- Hinge for a robot's sprung wheel arm, two per robot: 200,000 a year.
- It spans two plastic walls, each 1.8 mm thick with inside faces 57 mm apart. Both have holes of 3.96 mm in line.
- The arm fills the space between and turns on it through 22°, with 4.2 mm bores near both walls.
- Goes in from the outer side in one push, and must stay put without another fastener.
- Nothing may stand out beyond the inner wall.
- Up to 35 N across it, anywhere between the walls.
- Damp household dust.

A headed pin, knurled under its head to grip the outer wall, does all of this, and at 200,000 a year cold heading from wire forms its head in one blow with almost no waste; the knurl is rolled on. C10C is soft enough to head; zinc plating keeps off rust.

The shank is 4 mm, a 0.04 mm press in the walls and free in the arm. If the whole 35 N sat mid-span, the stress would be 35 x 57 / 4 / 6.28 mm³ = 79 MPa, modest for this steel. In use the bores load it near the walls, so it sees less.

Length is 60 mm under the head: 1.8 + 57 reaches the inner wall, and the last 1.2 mm enters it without coming through. A 0.5 mm chamfer finds the second hole, which leaves about 0.7 mm at full diameter there. That short grip is the price of staying inside the wall. The head, 6.5 x 1.5 mm, stops the pin on the outer wall.

The part in build123d (millimetres):

```python
"""Arm pivot."""

from build123d import *

PIVOT_D = 4
STEM_D = 4
AXLE_D = 3
HINGE_D = 3


def outline(corners):
    """A polygon; a third number rounds its corner."""
    face = Face(Wire.make_polygon([c[:2] for c in corners]))
    for x, y, r in (c for c in corners if len(c) > 2):
        face = face.fillet_2d(r, [face.vertices().sort_by_distance((x, y, 0))[0]])
    return face if face.normal_at().Z > 0 else -face


def turn(shape, angle):
    return shape.rotate(Axis.Z, angle)


def swept(profile, start=0, arc=360):
    """A profile (r, z) turned about z."""
    return turn(Solid.revolve(outline(profile).moved(Plane.XZ.location), arc, Axis.Z), start)


def lathe(profile, start=0, arc=360, mode=Mode.ADD):
    add(swept(profile, start, arc), mode=mode)


PINS = {  # diameter, length, head, the knurl's distances from the head
    "Caster stem": (STEM_D, 18.5, 7, (11, 18)), "Caster axle": (AXLE_D, 22, 5, (0.2, 2.4)), "Arm pivot": (PIVOT_D, 60, 6.5, (0.2, 1.9)), "Lid pin": (HINGE_D, 24, 5, (13, 23.5))}


def pin_profile(name):
    d, length, head, _ = PINS[name]
    return [(0, -length), (0.4 * d, -length), (d / 2, 0.5 - length), (d / 2, 0), (head / 2, 0), (head / 2, 1.1), (head / 2 - 0.4, 1.5), (0, 1.5)]


profile = pin_profile("Arm pivot")

with BuildPart() as part:
    lathe(profile)

result = part.part
```
